This bulkhead carries two wire-winding drives in a portable case. Datum: the middle of its lower edge; x across, z up, in mm.

- It fills an opening 76 wide and 98 high. Base, lid and walls fix to its edges at x = ±22 and z = 15 and 83.
- Behind it, two gear motors at (15, 22) and (15, 71): 10 mm pilot, four M2 threads on a 17 mm circle.
- In front, two shafts in 9 x 4 mm ball bearings at (-3.92, 33.23) and (-3.92, 82.23), geared to the motors at 22 mm centres.
- Two fixed 4 mm pivot pins at (-17.92, 21.30) and (-17.92, 70.30).
- Two cable blocks, held at x = -32, z = 8, 27, 57 and 76.
- Each motor gives up to 0.7 N m, and its wires pull 132 N toward its block.
- The 1.6 kg unit is fixed from below by two M4 screws at x = ±10.
- 20 a year.

Gears at 22 mm centres need the motor pilots, bearing seats and pin holes in true position to each other. So all seats are milled in one set-up. The motor side takes a second, and the edges are drilled and tapped after that.

The plate is 6 mm aluminium. It holds press fits for the bearings and pins, which plastic would lose with time, and carries heat away from the motors. The bearing seats are 4 mm deep with a 7 mm hole behind, which leaves a shoulder. The pins are pressed 3.5 mm deep.

The motor screws' heads sink 2.2 mm into the front face, so they stay clear of the gears. An M2 x 8 then still reaches 4.2 mm into the gearhead.

Eight M3 threads in the edges take the case's skins, with 1.5 mm of metal on each side. The two M4 threads for the bracket leave only 1 mm, which is the plate's weak spot if the unit is knocked.

The model, in CadQuery:

```python
"""Deck, drawn flat: y here is the brief's z, and z runs through the plate, from the motors' face at 0 to the front face at 6."""

import math
import cadquery as cq

WIRE_D = 0.53  # stainless wire rope, 7 x 19
INNER_WIDTH = 76
INNER_HEIGHT = 98
BULKHEAD_T = 6
EDGE_SCREW_X, EDGE_SCREW_Z, EDGE_THREAD, EDGE_DRILL = (-22, 22), (15, 83), 10, 12
FIXING_X, FIXING_THREAD, FIXING_DRILL = (-10, 10), 8, 11  # M4 in the deck's lower edge, through the base, to screw the unit to a tray or a wheelchair's bracket
M3_CLEAR = 3.4
M3_CORE = 2.5
M4_CORE = 3.3
LEAD_IN, PRESS = 0.3, 0.02
DRIVE_X, DRIVE_HEIGHT = 15, {"Flexor": 71, "Extensor": 22}
SHAFT_D = 4
PILOT_BORE = 10.03
MOTOR_PCD = 17
M2_CLEAR, M2_HEAD, MOTOR_SCREW_SEAT = 2.4, 4.2, 2.2
BEARING_D = 9
BEARING_WIDTH = 4
SEAT_SHOULDER = 7
BEARING_SEAT = BEARING_D - PRESS / 2
PIN_STOP = 3.4
BARREL_D = 10
WIRE_Y = (BARREL_D + WIRE_D) / 2
MODULE = 1
SPOOL_TEETH = 24
FEEDER_TEETH = 20
FEEDER_D = 11.4
CENTRES = MODULE * (SPOOL_TEETH + FEEDER_TEETH) / 2
FEEDER_Y = WIRE_Y + (WIRE_D + FEEDER_D) / 2
FEEDER = (-math.sqrt(CENTRES ** 2 - FEEDER_Y ** 2), FEEDER_Y)
IDLER = (FEEDER[0], WIRE_Y - (WIRE_D + FEEDER_D) / 2)
BAR_ARM = 14
PIVOT = (IDLER[0] - BAR_ARM, IDLER[1])
PIVOT_DEPTH = 3.5
BLOCK_X = -INNER_WIDTH / 2 - DRIVE_X
BLOCK_T = 12
BLOCK_SCREWS = {"deck": (-14, 5), "front": (-1,)}


def toward(degrees):
    return cq.Vector(math.cos(math.radians(degrees)), math.sin(math.radians(degrees)))


def turned(profile):
    """A round piece from its half section of (radius, z)."""
    return cq.Workplane("XZ").polyline(profile).close().revolve(360, (0, 0), (0, 1))


def pin_seat(d, step, depth, edge=LEAD_IN):
    """What is cut away under z = 0 for a pressed pin: a lead-in, the reamed seat, and a narrower hole on through."""
    r = (d - PRESS) / 2
    return turned([(0, 0), (r + edge, 0), (r, -edge), (r, -depth), (step / 2, -depth), (step / 2, -2 * BULKHEAD_T), (0, -2 * BULKHEAD_T)])


def on_both_drives(*points):
    return [(DRIVE_X + x, height + y) for height in DRIVE_HEIGHT.values() for x, y in points]


MOTOR_SCREWS = [(toward(45 + 90 * k) * (MOTOR_PCD / 2)).toTuple()[:2] for k in range(4)]
EDGE_HOLES = [*[((side * INNER_WIDTH / 2, z), (-side, 0)) for side in (-1, 1) for z in EDGE_SCREW_Z], *[((x, z), (0, way)) for z, way in ((0, 1), (INNER_HEIGHT, -1)) for x in EDGE_SCREW_X]]


def block_screws(face):
    return [(BLOCK_X + BLOCK_T / 2, y) for y in BLOCK_SCREWS[face]]


def edge_bore(at, way, radius, depth):
    """A bore into the plate's edge, halfway through its thickness."""
    plane = cq.Plane(origin=(*at, BULKHEAD_T / 2), xDir=(0, 0, 1), normal=(*way, 0))
    return cq.Workplane(plane).circle(radius).extrude(depth)


def make_rear_plate():
    plate = cq.Workplane("XY").box(INNER_WIDTH, INNER_HEIGHT, BULKHEAD_T, centered=(True, False, False))
    for at, way in EDGE_HOLES:
        plate = plate.cut(edge_bore(at, way, 1.5, EDGE_THREAD))  # M3
        plate = plate.cut(edge_bore(at, way, M3_CORE / 2, EDGE_DRILL))
    return plate


deck, seat = make_rear_plate(), pin_seat(SHAFT_D, PIN_STOP, PIVOT_DEPTH).val()
for x in FIXING_X:
    deck = deck.cut(edge_bore((x, 0), (0, 1), 2, FIXING_THREAD))  # M4
    deck = deck.cut(edge_bore((x, 0), (0, 1), M4_CORE / 2, FIXING_DRILL))

# The motors' face, seen from below: its y runs the other way
deck = (
    deck.faces("<Z")
    .workplane(origin=(0, 0, 0))
    .pushPoints([(x, -y) for x, y in on_both_drives((0, 0))])
    .cskHole(PILOT_BORE, PILOT_BORE + 2 * LEAD_IN, 90)
)

# The front face
deck = (
    deck.faces(">Z")
    .workplane(origin=(0, 0, 0))
    .pushPoints(on_both_drives(*block_screws("deck")))
    .hole(M3_CLEAR)
    .pushPoints(on_both_drives(PIVOT))
    .cutEach(lambda loc: seat.moved(loc), True)
    .pushPoints(on_both_drives(*MOTOR_SCREWS))
    .cboreHole(M2_CLEAR, M2_HEAD, MOTOR_SCREW_SEAT)
    .pushPoints(on_both_drives(FEEDER))
    .hole(SEAT_SHOULDER)
    .pushPoints(on_both_drives(FEEDER))
    .cskHole(BEARING_SEAT, BEARING_SEAT + 2 * LEAD_IN, 90, BEARING_WIDTH)
)

result = deck
```
